A fabric dome covers a robot's elbow. Its two side shells stop short at the front, and this piece closes the gap where the forearm comes out.

Measured from the dome's centre, looking forward:
- The side shells end in an upright plane 590 ahead, in an oval opening about 866 wide and 844 high. They are ellipsoid halves, 750 in level radius and 685 in height, each with its centre set 30 past the middle.
- A round fabric sleeve, 482 across, passes forward at 72 right and 115 down. It is joined to this piece.
- A hose collar, 110 across and 90 long, slopes down by 4°. Its middle lies 699 ahead, 72 right and 228 up.
- The piece is drawn forward and back with the forearm's sleeve.
- Daily foam and rinsing. 200 a year.

The sleeve's opening lies across the dome's middle, so a seam between left and right halves would run into it. A separate front puts both openings in one piece of cloth.

I let the surface carry on the two ellipsoids, so it meets the side shells without a step and sheds water. It bulges about 160 ahead of its edge. This curves both ways and cannot be laid from flat cloth, so the 1 mm coated knit is stretched warm over a form and trimmed. Everything ahead of the 590 plane faces forward, and the shell draws straight off.

The sleeve's opening is round, 482.2 across, which leaves just enough to weld the two together. The collar's is 112 wide and 115 high, because the collar passes through at a slope. About 44 of cloth remains between the openings.

A bare opening that clears the sloping collar would leave a gap of 0.8 at the sides and up to 1.5 below, and let foam and rinse water into the dome. So a cuff of the same cloth, 110 inside, lies on the collar. It is cut flat, closed into a tube and welded into the opening once the shell is trimmed. Below, where it is shortest, it stands about 12 out of the shell, which leaves room for a band clamp 9 wide. It ends 38 ahead of the collar's middle, so the band still has the collar under it. I ask the cover's designer to add this band, stainless and for 112 across: it draws the cuff tight on the collar, and without it the joint isn't sealed.

CAD program (CadQuery, mm):

```python
"""Dome front. The sleeve and the hose collar pass it."""

import cadquery as cq

A2_X, A2_Z = 500, 1020
LINK = 1250
DROP = 55
GUIDE_Z = 300
GUIDE_SLOPE = 4
HOSE_Z = 76
COLLAR_X = 520
HOSE_COLLAR_D = 110
CUFF_REACH = 38  # from the collar's middle; the collar keeps its full diameter for 1 more
CLOTH = 1  # food-grade elastomer on a knit
TRUNK_Y = 72  # the trunk is the cloth tube below the dome; both stand 72 to the left of the forearm's axis
LAYER = CLOTH + 0.1
DOME_X, DOME_Z, DOME_R, DOME_H, DOME_FRONT = 280, 2330, 750, 685, 590
DOME_SEAM = 30  # each side of the dome lacks this much of a half, so that it draws off its form
SLEEVE_R = 240

ARM_Z = A2_Z + LINK - DROP
GUIDE = (A2_X - DOME_X, -TRUNK_Y, ARM_Z + GUIDE_Z - DOME_Z)  # from the dome's centre


def dome_half(side, grow=0):
    """The room in one side of the dome; it reaches past the seam to its own middle."""
    r, h = DOME_R + grow, DOME_H + grow
    return (
        cq.Workplane("XZ", origin=(0, -side * DOME_SEAM, 0))
        .moveTo(0, -h)
        .ellipseArc(r, h, -90, 0)
        .ellipseArc(r, h, 0, 90)
        .close()
        .revolve(180, (0, 0, 0), (0, side, 0))
    )


DOME_OPENINGS = [((-TRUNK_Y, ARM_Z - DOME_Z), SLEEVE_R + LAYER, SLEEVE_R + LAYER)]  # place, half width and half height


def dome_side(side, back, front):
    room = (
        cq.Workplane("XY")
        .box(front - back, DOME_R, 2 * DOME_R, centered=(False, True, True))
        .translate((back, side * DOME_R / 2, 0))
    )
    return dome_half(side, CLOTH).cut(dome_half(side)).intersect(room)


def cuff_rod(d, depth):
    """Runs back from the cuff's front end; the hose collar stands aslant."""
    return (
        cq.Workplane("YZ", origin=(COLLAR_X - 45 + CUFF_REACH, 0, HOSE_Z))
        .circle(d / 2)
        .extrude(-depth)
        .rotate((0, 0, 0), (0, 1, 0), GUIDE_SLOPE)
        .translate(GUIDE)
    )


def collar_cuff():
    """Stands out of the dome along the hose collar, for a band clamp 9 wide. It is rooted in the cloth, and bored once it is joined."""
    return cuff_rod(HOSE_COLLAR_D + 2 * CLOTH, 100).cut(dome_half(-1, CLOTH / 2))


part = dome_side(-1, DOME_FRONT, 2 * DOME_R).union(dome_side(1, DOME_FRONT, 2 * DOME_R))
for place, across, up in DOME_OPENINGS:
    part = part.cut(cq.Workplane("YZ").center(*place).ellipse(across, up).extrude(2 * DOME_R))
part = part.union(collar_cuff()).cut(cuff_rod(HOSE_COLLAR_D, 100))

result = part
```
